We need the loose piece that ends the base rotation of a small robot arm. It lies between two facing grooves, both 8.8 mm wide on a mean radius of 52 mm about the vertical axis. The lower groove is 4.5 mm deep, in a fixed ring of aluminium 6061-T6. The upper one is 12.5 mm deep, in the turning link, whose face is 1 mm above the ring.

The link pushes the piece through a polyamide buffer with a hollow face of radius 4.4 mm, until the piece meets the round end of the ring's groove. Its middle must travel 55° each way; we'll cut the groove ends to suit your length.

Drive torque peaks at 137 N m. In a crash the buffer passes on up to about 6.7 kN. It runs greased and must not jam. 400 a year.

The push is 137/0.052 = 2.6 kN, and it enters above the groove that resists it. Their middles are about 9.5 mm apart, so the pair tries to tip the key. A length of 36 turns that into roughly 2,635 × 9.5/36 = 0.7 kN up and down at its ends, and also keeps the key from cocking sideways in 0.8 of play.

At that length a straight bar won't fit. Over the 28 between its end centres the groove curves by 1.9. The key is therefore an arc on radius 52, 8 wide, with round ends that suit the buffers.

The groove floors are 18 apart. A height of 17.5 leaves 0.5 free and still fills 12 of the upper groove.

In a crash the end bears on 8 × 4.5 = 36 mm²: 6,700/36 = 186 MPa, which C45 carries. The ring bears the same and is the weaker side: 6061-T6 yields at about 240 MPa, so it holds too, by a factor of 1.3. The key is milled from bright bar, since 400 curved pieces a year don't repay a special tool, then tumbled and blackened.

CAD program (OpenSCAD, mm):

```openscad
// J1 stop key. Follows its grooves about the origin, and is long enough not to cock between them.

$fn = 96;

stop_r = 52;
stop_pin = 8;
stop_length = 17.5;
stop_key = 36;

function polar(r, angle) = r * [cos(angle), sin(angle)];

function stop_angle(chord) = 2 * asin(chord / 2 / stop_r);

// From the stop key's middle to that of its round end.
half = stop_angle(stop_key - stop_pin) / 2;

module slot_arc(r, half, width) {
    steps = $fn / 2;
    polygon([
        for (i = [0 : steps]) polar(r + width / 2, -half + 2 * half * i / steps),
        for (i = [1 : steps - 1]) polar(r, half) + polar(width / 2, half + 180 * i / steps),
        for (i = [0 : steps]) polar(r - width / 2, half - 2 * half * i / steps),
        for (i = [1 : steps - 1]) polar(r, -half) + polar(width / 2, 180 - half + 180 * i / steps)
    ]);
}

linear_extrude(stop_length)
    slot_arc(stop_r, half, stop_pin);
```
